A flying box has a loose floor that carries its parcel. It hangs from four posts under a cross of beams. Datum: tray centre; X and Y run along the beams.

- Inside of the box: 607 mm square.
- Posts: 7 mm across, with M4 threads on the top face, on the axes at 265 mm radius.
- Feet, 30 mm across, under the posts and on the diagonals at 284 mm radius. They keep the tray 4 mm off the box floor.
- Parcel: 5.4 kg, up to 260 x 260 x 300 mm. It comes down in any quarter, no nearer than 38 mm to either axis, and is slid to the middle.
- Two crossed straps, 20 mm wide and 1.2 mm thick, hold it there and pass under the tray.
- In flight the parcel presses with up to 80 N.
- Low mass matters. One a year, used indoors.

The largest parcel lands with its middle about 238 mm out on a diagonal and must slide in from there. So the tray has four lobes to the posts and, between them, four aprons 116 mm wide that reach 300 mm out, over the diagonal feet. All of it lies in one plane, with no step to slide over. The largest parcel measures 368 mm from corner to corner, which just fills the gap between two posts; turned by about 10 degrees, it passes them with nearly 3 mm to spare on each side.

Laser-cut 4 mm plywood suits a single flat piece. Each post takes 20 N. At the 44 mm hole in a lobe, 57 mm of width is left: 20 N x 65 mm on 152 mm³ is 9 MPa, which plywood bears easily. That leaves room to save mass with a 110 mm eye, the lobe holes and a 146 x 84 mm window in each apron.

Strap slots of 28 x 5 mm lie 145 mm out, clear of a parcel that reaches 130 mm. The post holes are 4.5 mm, and all outer corners are rounded to 15 mm.

CAD program (CadQuery, mm):

```python
"""Load tray."""

import math
import cadquery as cq

M4_CLEAR = 4.5
THIN_PLY = 4
POST_X = 265
TRAY_TIP, TRAY_NOSE, TRAY_EYE, TRAY_HOLE_D, TRAY_HOLE_X = 282, 22, 110, 44, 200
APRON_ROOT, APRON_TIP, APRON_W, APRON_WINDOW, APRON_WINDOW_R = 154, 300, 116, (146, 84), 195
TRAY_SLOT = (28, 5)
TRAY_SLOT_R = 145


def turned(x, y, angle):
    """A point turned about the origin."""
    a = math.radians(angle)
    return x * math.cos(a) - y * math.sin(a), x * math.sin(a) + y * math.cos(a)


def four_times(*lobe):
    """The corners of a plate with four like lobes."""
    return [turned(*p, a) for a in range(0, 360, 90) for p in lobe]


def make_load_tray():
    """Four lobes hang on the posts. Between them an apron lies under each opening of the arm cross, and the parcel slides from there to the middle."""
    apron = [turned(u, v * APRON_W / 2, 45) for u, v in ((APRON_ROOT, -1), (APRON_TIP, -1), (APRON_TIP, 1), (APRON_ROOT, 1))]
    corners = four_times((TRAY_TIP, -TRAY_NOSE), (TRAY_TIP, TRAY_NOSE), *apron)
    outline = cq.Sketch().polygon(corners + corners[:1]).vertices().fillet(15)
    window = (
        cq.Workplane("XY")
        .box(*APRON_WINDOW, THIN_PLY, centered=(True, True, False))
        .edges("|Z")
        .fillet(20)
        .val()
    )
    windows = (
        cq.Workplane("XY")
        .polarArray(APRON_WINDOW_R, 45, 360, 4)
        .eachpoint(lambda loc: window.moved(loc))
    )
    return (
        cq.Workplane("XY")
        .placeSketch(outline)
        .extrude(THIN_PLY)
        .cut(windows)
        .faces(">Z")
        .workplane(origin=(0, 0, 0))
        .hole(TRAY_EYE)
        .polarArray(TRAY_HOLE_X, 0, 360, 4)
        .hole(TRAY_HOLE_D)
        .polarArray(TRAY_SLOT_R, 0, 360, 4)
        .slot2D(*TRAY_SLOT, 90)
        .cutThruAll()
        .polarArray(POST_X, 0, 360, 4)
        .hole(M4_CLEAR)
    )


result = make_load_tray()
```
